Design the roller that backs up the bottom run of a rubber track where a step edge presses it upward. There are two in each of the robot's four swinging track arms, so 800 a year.

All sizes run outward from the arm plate's face.
- The belt is 38 wide and lies from 3 to 41. Its inner lugs are 14 wide, 10 high and centred at 22.
- The roller turns on a sealed double-row bearing, 15 x 35 x 15.9, which lies from 14 to 29.9. The stud behind it is up to 30 across.
- Nothing may pass 44.
- The roller's axis is about 32 from the belt's inner face at one place and 31.2 at the other. The belt should only touch when pushed.

Worst load: one side of a 230 kg robot on a single roller, 1.1 kN. Expect water, mud and grit.

The belt's distance fixes the diameter. At 62 the roller clears the unloaded belt by about 0.9 at one place and 0.2 at the other, so one size serves both.

It runs from 3 to 42, under the belt's full width. A groove 16 wide and 11 deep lets the lugs through with 1 mm at each side and below. The load therefore goes into the two rims beside it, and the bearing sits midway between them.

Under the groove 2.5 mm of wall is left over the bearing, and 1.5 at the corner of the circlip groove. That is the reason for a metal roller: I turn it from 6061 bar and anodise it against grit. The bearing is pressed in against a shoulder at 29.9, with a circlip groove at its other face.

CAD program (FreeCAD, mm):

```python
"""Roller."""

import FreeCAD as App
import Part
from FreeCAD import Vector

LEAD_IN = 0.5
SNUG = 0.02
FLANGE = 3
BELT_W = 38
ROLLER_R = 31
LUG = 10
LUG_W = 14
WHEEL_BEARING = (15, 35, 15.9)
WHEEL_SEAT = 14
WHEEL_W = BELT_W + 2 * FLANGE
WHEEL_SHOULDER = WHEEL_SEAT + WHEEL_BEARING[2]


def pair(half, middle=0):
    return middle - half, middle + half


def half_section(corners):
    """The half section through (diameter, z), or (diameter, z, chamfer) at a broken corner."""
    points, line = [Vector(c[0] / 2, 0, c[1]) for c in corners], []
    for k, (p, corner) in enumerate(zip(points, corners)):
        if len(corner) > 2:
            for q in (points[k - 1], points[(k + 1) % len(points)]):
                line.append(p + (q - p).normalize() * corner[2])
        else:
            line.append(p)
    return Part.Face(Part.makePolygon(line + [line[0]]))


def turned(*corners):
    """Revolves a half section about z."""
    return half_section(corners).revolve(Vector(0, 0, 0), Vector(0, 0, 1), 360)


def wheel_bore(inside=FLANGE):
    """The corners of a wheel's bearing seat, from its shoulder over a DIN 472 groove to the inner face."""
    seat = WHEEL_BEARING[1] - SNUG
    return (30, WHEEL_SHOULDER), (seat, WHEEL_SHOULDER), (seat, WHEEL_SEAT), (37, WHEEL_SEAT), (37, WHEEL_SEAT - 1.6), (seat, WHEEL_SEAT - 1.6), (seat, inside, LEAD_IN)


def lug_groove(r):
    near, far = pair(LUG_W / 2 + 1, WHEEL_W / 2)
    return (2 * r, near), (2 * (r - LUG - 1), near), (2 * (r - LUG - 1), far), (2 * r, far)


result = turned((2 * ROLLER_R, FLANGE, 1), *lug_groove(ROLLER_R), (2 * ROLLER_R, WHEEL_W - 2, 1), (30, WHEEL_W - 2, 1), *wheel_bore())
Part.show(result)
```
